This shaft carries the rotor of a 100 W servo motor, and its front end is the output. All stations are in mm from the front tip.

- Output: plain, 8 h6, over at least the first 15; the motor's face is at 20.
- Lip seal for a 9 shaft, 21.5 to 25.5, pushed on over the tip.
- Front bearing 9 x 20 x 6, 27.4 to 33.4, also fitted over the tip; its preload pushes the shaft rearward.
- Iron core, bore 11.00, 37 to 72, with a bonded ring of bore 11.04 and width 2.5 at each end. All go on from the front and need a stop.
- Rear bearing 6 x 19 x 6, 87 to 93, fixed both ways.
- Encoder hub, bore 6.02, over the last 6.5, drawn on by a central M3 screw; the shaft ends at 103.5.
- Loads: 120 N across at 10, 60 N along either way, 0.96 N m, 6,000 rpm.
- 20,000 a year.

Bearings, seal and encoder all need true seats on one axis, so the shaft is turned from C45 and its seats are ground. C45 also takes induction hardening from the tip to the front bearing, where pulleys and the seal's lip wear it.

Diameters rise from the tip: 8, 9, 11, then a 13 mm collar that stops the core. Seal and front bearing therefore slide over the 8 mm end without touching it, and a short cone at 17 mm opens the lip. Both journals are 0.005 mm oversize, and the core seat is 0.012 mm.

Behind the collar an 8.4 mm neck ends at 87 mm and forms the rear bearing's shoulder. A circlip groove holds its other side. The M3 hole is drilled 8 mm deep and stops short of that groove.

Reliefs 0.15 mm deep let the wheel run out at three shoulders. The one under the front bearing's rear edge is the most stressed section: 41 N x 57.4 mm / 64.6 mm³ = 36 MPa, low for C45.

The part in CadQuery (millimetres):

```python
"""Shaft. Origin: the middle of the tip; the shaft runs toward +y.

Constants ending in _Y are measured from the motor's face, which lies at 20.
"""

import math
import cadquery as cq

SHIELD_Y = 73
PITCH = {2: 0.4, 2.5: 0.45, 3: 0.5}
DRILL_POINT = 140
SEAL_Y = 1.5
SEAL_W = 4
LEDGE_T = 0.8
WAVE_FITTED = 1.1
FRONT_BEARING = (9, 20, 6)
FRONT_BEARING_Y = SEAL_Y + SEAL_W + LEDGE_T + WAVE_FITTED
SHEET, LAYERS = 0.35, 100  # every stack is gauged to its length, +0 / -0.35, by a sheet more or less
STACK_L, STACK_Y = SHEET * LAYERS, 17
STACK_END = STACK_Y + STACK_L
CORE_BORE = 11
RING_T = 2.5
REAR_BEARING = (6, 19, 6)  # C 2340 N: 23,000 h at the rated 3,000 rpm under the rated shaft loads and the preload, half that at 6,000 rpm
REAR_BEARING_Y = SHIELD_Y - REAR_BEARING[2]
CIRCLIP_GROOVE_D, CIRCLIP_GROOVE_W, CIRCLIP_T = 5.7, 0.8, 0.7  # DIN 471 for a shaft of 6
SHAFT_D, SHAFT_OUT, SHAFT_CHAMFER = 8, 20, 0.5
COLLAR_OUT = 3
BEARING_GRIP, CORE_GRIP = 0.005, 0.012  # k5 journals and the core's light press fit
STOP_D, STOP_L, NECK_D, NECK_R, TAIL_Y = 13, 2.5, 8.4, 1, 83.5
STEP_CHAMFER, RELIEF_W, RELIEF_DEPTH = 0.3, 0.8, 0.15
HUB_M = 3
HUB_THREAD = 6.5
HUB_DRILL = 8


def tan(degrees):
    return math.tan(math.radians(degrees))


def tapped(size, thread, depth):
    """A blind tapped hole from y = 0 toward -y, with the drill's point."""
    r = (size - PITCH[size]) / 2
    point = r / tan(DRILL_POINT / 2)
    return (
        cq.Workplane("XY")
        .polyline([(0, 0), (size / 2, 0), (size / 2, -thread), (r, -thread), (r, -depth), (0, -depth - point)])
        .close()
        .revolve(360, (0, 0, 0), (0, 1, 0))
    )


def shaft_steps():
    """Diameter, start and end of each step, from the tip; the first, second, third and last are ground."""
    stop = STACK_END + RING_T
    ends = [-SHAFT_OUT, -COLLAR_OUT, FRONT_BEARING_Y + FRONT_BEARING[2], stop, stop + STOP_L, REAR_BEARING_Y, TAIL_Y]
    sizes = [SHAFT_D, FRONT_BEARING[0] + BEARING_GRIP, CORE_BORE + CORE_GRIP, STOP_D, NECK_D, REAR_BEARING[0] + BEARING_GRIP]
    return [(d, a + SHAFT_OUT, b + SHAFT_OUT) for d, a, b in zip(sizes, ends, ends[1:])]


def shaft_grooves():
    """Diameter, start and width of the wheel's reliefs at three shoulders, and of the circlip's groove."""
    _, front, core, _, _, tail = shaft_steps()
    under = lambda step: round(step[0], 1) - 2 * RELIEF_DEPTH
    return [(under(front), front[2] - RELIEF_W, RELIEF_W), (under(core), core[2] - RELIEF_W, RELIEF_W), (under(tail), tail[1], RELIEF_W),
            (CIRCLIP_GROOVE_D, SHIELD_Y + SHAFT_OUT + CIRCLIP_T - CIRCLIP_GROOVE_W, CIRCLIP_GROOVE_W)]


def rims(*places):
    """Picks the circular edges of the given diameters and y."""
    return lambda e: any(abs(e.radius() - d / 2) + abs(e.Center().y - y) < 0.01 for d, y in places)


end, front, core, stop, neck, tail = shaft_steps()
profile = [(d / 2, y) for d, *ys in shaft_steps() for y in ys]
profile[2] = (front[0] / 2, front[1] + SHAFT_CHAMFER)  # a cone leads the seal's lip onto its 9 mm seat

shaft = (
    cq.Workplane("XY")
    .polyline([(0, 0), *profile, (0, tail[2])])
    .close()
    .revolve(360, (0, 0, 0), (0, 1, 0))
)
shaft = shaft.edges("%CIRCLE").filter(rims((end[0], 0))).chamfer(SHAFT_CHAMFER)
shaft = (
    shaft.edges("%CIRCLE")
    .filter(rims(core[:2], (stop[0], stop[2]), (tail[0], tail[2])))
    .chamfer(STEP_CHAMFER)
)
shaft = shaft.edges("%CIRCLE").filter(rims(neck[:2])).fillet(NECK_R)

for d, y, width in shaft_grooves():
    groove = cq.Workplane("XZ", origin=(0, y, 0)).circle(STOP_D / 2).circle(d / 2).extrude(-width)
    shaft = shaft.cut(groove)

shaft = shaft.cut(tapped(HUB_M, HUB_THREAD, HUB_DRILL).translate((0, tail[2], 0)))

result = shaft
```
